We need a thumb button that stops a pressurised filter bowl from being unscrewed in one movement. It rides on the front of the bowl's Ø60 guard and must block the bowl's 30° turn until it is pulled down 4 mm.

Depths are below the port axis, distances forward from the bowl's upright axis. The body ends at 41 mm. Above the button it has a gap 16 mm wide, reaching 33 mm forward, and in front of that a notch 18.6 mm wide with its roof at 40 mm. The guard carries a dovetail rail from 46.5 to 62 mm deep: 12 mm wide at the neck, 13.8 mm at 32.1 mm forward, front face at 33.3 mm. A 6.4 mm channel splits it, with a shelf at 60 mm. A spring stands on the shelf, 31.8 mm forward: Ø3, 22 mm free, 0.64 N/mm.

Hands will twist the locked bowl. The button goes on last, from the front, without tools. Service is at −5 to 60 °C; we build 120,000 a year.

The button has to slide, spring over a rail and return by itself, which suits moulded acetal. A slide in the tool forms the dovetail in the grip, and the blades for the slots form the fronts of the hooks.

A tongue 14.6 mm wide and 2.5 mm thick stands 3.2 mm up into the body's gap. Twisting the bowl brings the button's edge against the notch, and then the tongue against the side of the gap. The 4 mm pull takes it 0.8 mm clear of the body.

The button snaps over the rail, and runs on it with 0.2 mm of play. Plain flanks all down the pocket don't go on by hand: their mouth is 12.4 mm wide with square edges and lands on the rail's 13 mm front face, and beside the pocket's closed top, 0.5 mm above the rail when the button is put on 4 mm low, they can't spread the 0.7 mm a side that the rail's head needs. The grip, 2.7 mm thick and then 2 mm below the rail's end, holds them at the bottom too. A wider mouth alone leaves them stiff, tied to the front wall. So the pocket is open to the back, 14.6 mm wide, down to 58 mm, and on each side a 1.2 mm slot through the front wall and a 1 mm slit above the grip free a finger 10 mm long, 1.46 mm thick and 5.9 mm deep. Its last 3 mm carry a hook with a 45° lead-in. The hooks stand 13.2 mm apart, which leaves (13.8 − 13.2) / 2 = 0.3 mm a side to spread, 7 mm from the fingers' roots. In acetal of 2,700 MPa that takes 3 × 2,700 × (5.9 × 1.46³ / 12) × 0.3 / 7³ = 11 N a side, at a strain of 1.5 × 1.46 × 0.3 / 7² = 1.3%. The hooks pass the rail's front face with 0.1 mm a side to spare and ride up the head's sides, which widen 0.4 mm in 1.2 mm, a slope of 0.33. With friction of 0.2 the thumb pushes 2 × 11 × (0.33 + 0.2) / (1 − 0.33 × 0.2) = 12 N.

Pulling the button off while it is down works against the 45° back of the rail's head, and takes 2 × 11 × (1 + 0.2) / (1 − 0.2) = 33 N. When it is up, the grip's rigid flanks, 12.4 mm apart, reach 2 mm over the rail's end, and the tongue stands behind the body's wall, so it stays on. The slots begin 1.5 mm below the rail's top, so that a twist bears on solid wall there and in the grip. Held by the hooks alone, the lowered button can lean 1.2 mm forward at the tongue, so the tongue's front edge has a 1.2 mm chamfer that leads it back into the gap. A barb below the rail keeps the spring from pushing the button off when the bowl is out of the body.

The spring pushes on the pocket's top, 18 mm above the shelf, with (22 − 18) × 0.64 = 2.6 N, and with 5 N when the button is down. Two ribs, 3.4 mm apart, keep it upright. They end 4 mm above the shelf, so they also stop the stroke.

The grip is 20.4 mm wide and stands 1.2 mm proud of the face for the thumb. A recessed arrow shows which way to pull.

CAD program (build123d, mm):

```python
"""Lock button."""

from math import radians, tan
from build123d import *

GAP_W = 15.6
GROOVE_R = 32.9
LEDGE_Z = -37.5
GUARD_R = 30
BUTTON_W, BUTTON_TOP, GRIP_Z, BUTTON_Z = 17.4, -40, -60, -68.5
BUTTON_FACE, BUTTON_BACK, BUTTON_TRAVEL = -35, -33.5, 4
RAIL_Z = -62
RAIL_PLAY = 0.2
SHELF_Z = -60
ABUTMENT_Z = -42
FINGER_TOP, FINGER_END, FINGER_X = -48, -58, 7.3  # spring fingers that snap over the rail
HOOK_X, HOOK_L = 6.6, 3
CUT, KEEP = Mode.SUBTRACT, Mode.INTERSECT


def lean(height, degrees=1):
    return abs(height) * tan(radians(degrees))


def level(z):
    return Plane.XY.offset(z)


def both_sides(points):
    return points + [(-x, *rest) for x, *rest in reversed(points) if x]


def outline(points):
    """A closed outline; a third number rounds that corner."""
    with BuildSketch() as sketch:
        Polygon(*[p[:2] for p in points], align=None)
        for x, y, radius in (p for p in points if len(p) == 3):
            fillet(sketch.vertices().sort_by_distance((x, y, 0))[0], radius)
    return sketch.sketch


def turned(points, mode=Mode.ADD, at=Pos(), arc=360):
    """Revolves (radius, height) points about the Z axis of a place."""
    return revolve(at * (Plane.XZ * outline(points)), Axis.Z.located(at), arc, mode=mode)


def rod(radius, z0, z1, mode=Mode.ADD, at=Pos(), draft=0):
    """A round boss or bore that narrows from z0 to z1 by its draft."""
    return turned([(0, z0), (radius, z0), (radius - lean(z1 - z0, draft), z1), (0, z1)], mode, at)


def dovetail(play=0):
    """The section of the guard's rails, over which the lock button snaps and slides"""
    root, head = 6 + play, 6.9 + play
    return outline(both_sides([(root, 1.5 - GUARD_R), (root, BUTTON_BACK + 2.3), (head, BUTTON_BACK + 1.4), (head - 0.4, BUTTON_BACK + RAIL_PLAY - play)]))


back = GUARD_R - 2
with BuildPart() as button:
    with BuildSketch(Plane.XZ.offset(back)):
        add(outline(both_sides([(BUTTON_W / 2 + 0.1, BUTTON_TOP, 0.8), (BUTTON_W / 2 + 0.1, GRIP_Z - 1)])))
    extrude(amount=-BUTTON_FACE - back, taper=0.6)
    with BuildSketch(Plane.XZ.offset(back)):
        add(outline(both_sides([(10.2, GRIP_Z, 1), (10.2, BUTTON_Z + 1.8, 1), (0, BUTTON_Z - 1, 25)])))
    extrude(amount=-BUTTON_FACE + 1.2 - back, taper=0.6)  # thumb grip
    chamfer(button.edges().group_by(Axis.Y)[0], 0.5)
    with BuildSketch(level(BUTTON_TOP - 1)):
        Circle(GROOVE_R - 0.2)
        with Locations((0, -GROOVE_R)):
            Rectangle(GAP_W - 1, 10, mode=KEEP)
    extrude(amount=3.2)  # tongue in the body's gap
    turned([(31, BUTTON_TOP + 2.7), (33, BUTTON_TOP + 2.7), (33, BUTTON_TOP + 0.7)], CUT)  # leads the tongue back into the gap
    rod(GUARD_R + RAIL_PLAY, BUTTON_Z - 1, LEDGE_Z, CUT)
    extrude(level(ABUTMENT_Z) * dovetail(RAIL_PLAY), 30, dir=(0, 0, -1), mode=CUT)
    with BuildSketch(level(ABUTMENT_Z)):
        with Locations((0, BUTTON_BACK + 1)):
            Rectangle(2 * FINGER_X, 6, align=(Align.CENTER, Align.MIN))
    extrude(amount=FINGER_END - ABUTMENT_Z, mode=CUT)  # opens the pocket to the back above the grip
    slot = [(FINGER_X - 1.2, FINGER_TOP), (FINGER_X, FINGER_TOP), (FINGER_X, FINGER_END), (11, FINGER_END),
            (11, FINGER_END - 1), (FINGER_X, FINGER_END - 1), (FINGER_X - 1.2, GRIP_Z)]
    with BuildSketch(Plane.XZ.offset(back)):
        for side in -1, 1:
            add(outline([(side * x, z) for x, z in slot]))
    extrude(amount=8, dir=(0, -1, 0), mode=CUT)  # slot and slit free each finger; the slope leads the grip onto the rail
    hook = [(FINGER_X + 0.1, BUTTON_BACK + 1.1), (HOOK_X, BUTTON_BACK + 1.9), (HOOK_X, BUTTON_BACK + 2.7), (FINGER_X + 0.1, BUTTON_BACK + 3.5)]
    for side in -1, 1:
        extrude(level(FINGER_END) * outline([(side * x, y) for x, y in hook]), HOOK_L, dir=(0, 0, 1))  # hook behind the rail's head
    with BuildSketch(level(ABUTMENT_Z)):
        with Locations((0, BUTTON_BACK + 1.4)), GridLocations(4.6, 0, 2, 1):
            Rectangle(1.2, 2.8)
    extrude(amount=SHELF_Z + BUTTON_TRAVEL - ABUTMENT_Z)  # ribs beside the spring
    with BuildSketch(Plane.YZ):
        add(outline([(BUTTON_BACK, RAIL_Z - 0.2), (BUTTON_BACK + 0.8, RAIL_Z - 0.2), (BUTTON_BACK + 0.8, RAIL_Z - 0.8), (BUTTON_BACK, RAIL_Z - 3)]))
    extrude(amount=3, both=True)  # barb under the shelf
    with BuildSketch(Plane.XZ.offset(-BUTTON_FACE)):
        add(outline(both_sides([(0.6, BUTTON_TOP - 1), (0.6, GRIP_Z + 8), (2.8, GRIP_Z + 8), (0, GRIP_Z + 2.5)])))
    extrude(amount=0.3, dir=(0, 1, 0), mode=CUT)  # arrow

result = button.part
```
